Behind a robot's bridge, cables that stand still must be carried along each half of it.

- Datum: the bridge's rear face and its middle.
- Up to 22 leads of 4 to 9.5 mm lie in it, in five layers of at most five. Power and air lie on one side, signals on the other, with at least 5 mm between the two groups.
- Leads are already fixed at both ends when they are laid in.
- They need support from 230 to 1,590 mm from the middle.
- Three brackets with 5.5 mm holes carry it, at 310, 935 and 1,560 mm, 39 mm behind the bridge.
- A chain tray begins 86 mm behind the bridge. Switch dogs hang 65 mm above the brackets.
- The bridge starts and stops at up to 9 m/s².
- 60 a year.

Leads that are fixed at both ends can't be threaded through a pipe, so the duct is an open trough and they drop in from above.

It is 50 mm wide inside. The fullest layer holds five leads that add up to 33 mm, which leaves 17 mm to part the power side from the signals. Five layers at 10 mm pitch come to just under the 53 mm inner depth. Outside it measures 54 x 55 mm, which clears the bridge by 12 mm, the tray by 20 mm and the dogs by 10 mm.

Loose leads wouldn't keep their places. At 9 m/s² only a friction coefficient of 0.9 would keep them from sliding across the duct, so power and signals could touch where 5 mm is needed. The floor therefore has seven slots on its centre line, 10 mm across and 6 mm along the duct, every 210 mm from 260 to 1,520 mm, where neither a bracket nor a dog is in the way. Two cable ties through each slot, one over either wall's deburred rim, strap each group to its own wall. The groups are at most 14.5 and 19 mm wide and have 20 mm each, so 10 mm stays between them.

S235 sheet, 2 mm thick, is cut by laser and bent twice. The two walls stiffen it between brackets that are 625 mm apart. It runs from 215 to 1,600 mm, and three 5.5 mm holes on its centre line take M5 screws.

CAD program (OpenSCAD, mm):

```openscad
// Cable duct. x = 0 lies 39 mm behind the bridge's rear face, y counts outward from the bridge's middle, and z = 0 is the top of the brackets.

$fn = 96;

CLEARANCE = 5.5;  // M5
TRAY_SHEET = 2;
DUCT = [50, 55];
Y_TRAY = 215;
DUCT_END = 1600;
Y_TRAY_BRACKETS = [310, 935, 1560];
TIE_SLOT = [10, 6];  // takes two cable ties, one round either wall
TIE_SLOTS_Y = [for (i = [0:6]) 260 + i * 210];  // clear of the brackets and the switch dogs

radius = TRAY_SHEET;  // inside the bends
eps = 0.01;

// A rectangle about x = 0 with its two lower corners rounded.
module round_bottomed(width, bottom, top, r) {
    hull() {
        for (x = [-1, 1] * (width / 2 - r))
            translate([x, bottom + r]) circle(r);
        translate([-width / 2, bottom + r]) square([width, top - bottom - r]);
    }
}

// The section of the bent sheet in x and z.
module trough_section(width, height) {
    difference() {
        round_bottomed(width + 2 * TRAY_SHEET, 0, height, radius + TRAY_SHEET);
        round_bottomed(width, TRAY_SHEET, height + 1, radius);
    }
}

difference() {
    translate([0, DUCT_END, 0])
        rotate([90, 0, 0])
            linear_extrude(DUCT_END - Y_TRAY)
                trough_section(DUCT[0], DUCT[1]);

    for (y = Y_TRAY_BRACKETS)
        translate([0, y, -eps])
            cylinder(d = CLEARANCE, h = TRAY_SHEET + 2 * eps);

    for (y = TIE_SLOTS_Y)
        translate([0, y, TRAY_SHEET / 2])
            cube([TIE_SLOT[0], TIE_SLOT[1], 2 * TRAY_SHEET], center = true);
}
```
